- Holds a parcel on a drone's line and lets go by itself once the parcel stands on the ground. It must not catch again afterwards.
- Datum: pivot axis, x along it, z up.
- Turns on a 3 mm pin in a steel fork with a 22.4 mm slot. The fork's bridge lies 6.8 mm above the axis and is 14 mm deep in y.
- Carries a 3 mm cross pin, 11.5 mm under the pivot, between two bars 23 mm apart. The bars' tops are at z −7.5.
- A torsion spring sits round the pivot pin, 5.4 mm across and 4.1 mm long, with a 6 mm leg down the jaw and an 8.9 mm leg that bears on the bridge's underside at y 6.5 and stays there while the jaw swings. It pushes the jaw open with 6.8 N mm shut and 3.4 N mm at 100°.
- Load: 2.5 N (empty box) to 25 N, jerks to 125 N.
- Dust, light rain; 25 a year.

The load itself has to be the lock. The cross pin lies in a V straight under the pivot, so its pull has no lever to open the jaw. Even an empty box holds: 6.8 N mm against 2.5 N × 11.5 mm swings the jaw only 14°, and the V's flanks slope 30°. With the weight gone, the spring swings the jaw out.

Both stops come from the shape. The top meets the bridge when shut; the back face, 5.5 mm behind the pivot, meets the bridge's edge at 100°.

PA12 powder printing gives the V, the spring's slot and the pivot boss in one light piece that the small spring can hold up. The shank is 3.7 × 18 mm, a little less where the spring's slot ends. There, bending and tension make about 16 MPa at 125 N. The slot is 5.2 mm wide, so the coils turn freely. The pin's hole is 3.3 mm for the same reason.

CAD program (FreeCAD, mm):

```python
"""Hook jaw. The bail's pin lies in a V under the pivot, so that the load keeps it shut; unloaded, its spring swings it right out of the way and holds it there."""

import math
import FreeCAD as App
import Part
from FreeCAD import Vector

PRINT_PLAY = 0.3  # in sintered seats
JAW_W = 18
JAW_DROP = 11.5
HOOK_W = 37
HOOK_T = 14
PIN_D = 3
BRIDGE = (6.8, 11)
FORK_SLOT = 11.2
JAW_BACK, JAW_SHANK, JAW_TOE, SEAT_ANGLE = -5.5, -1.8, (5.4, -17), 30
SPRING_WIRE = 0.4
SPRING_R = 2.5
SPRING_LEGS = (8.9, 6)
SPRING_SLOT = 5.2
PIN_SEAT = PIN_D + PRINT_PLAY


def rod(d, start, end):
    way = Vector(*end) - Vector(*start)
    return Part.makeCylinder(d / 2, way.Length, Vector(*start), way)


def block(xs, ys, zs):
    (x0, x1), (y0, y1), (z0, z1) = sorted(xs), sorted(ys), sorted(zs)
    return Part.makeBox(x1 - x0, y1 - y0, z1 - z0, Vector(x0, y0, z0))


def about(size, middle=0):
    return middle - size / 2, middle + size / 2


def seat(y):
    return y, (abs(y) * math.sin(math.radians(SEAT_ANGLE)) - PIN_D / 2) / math.cos(math.radians(SEAT_ANGLE)) - JAW_DROP


lip, leg = seat(JAW_TOE[0] - 0.8), -SPRING_R - SPRING_WIRE / 2
side = [(JAW_BACK, JAW_TOE[1]), JAW_TOE, (JAW_TOE[0], lip[1]), lip, seat(0), seat(JAW_SHANK), (JAW_SHANK, -6.2), (3, -4.5), (6, 0), (6, BRIDGE[0]), (3.5, BRIDGE[0]), (1, 5), (-3, 5), (JAW_BACK, 2.5)]
profile = Part.makePolygon([Vector(-JAW_W / 2, y, z) for y, z in [*side, side[0]]])
jaw = Part.Face(profile).extrude(Vector(JAW_W, 0, 0))
jaw = jaw.fuse(rod(7, (PRINT_PLAY - FORK_SLOT, 0, 0), (FORK_SLOT - PRINT_PLAY, 0, 0))).removeSplitter()
jaw = jaw.cut(block(about(SPRING_SLOT), (leg, HOOK_T), (-SPRING_LEGS[1] - 0.5, BRIDGE[0])))
jaw = jaw.cut(block(about(SPRING_SLOT), (JAW_BACK, 0), (-2, BRIDGE[0])))
jaw = jaw.cut(rod(PIN_SEAT, (-HOOK_W, 0, 0), (HOOK_W, 0, 0)))

result = jaw.removeSplitter()
Part.show(result)
```
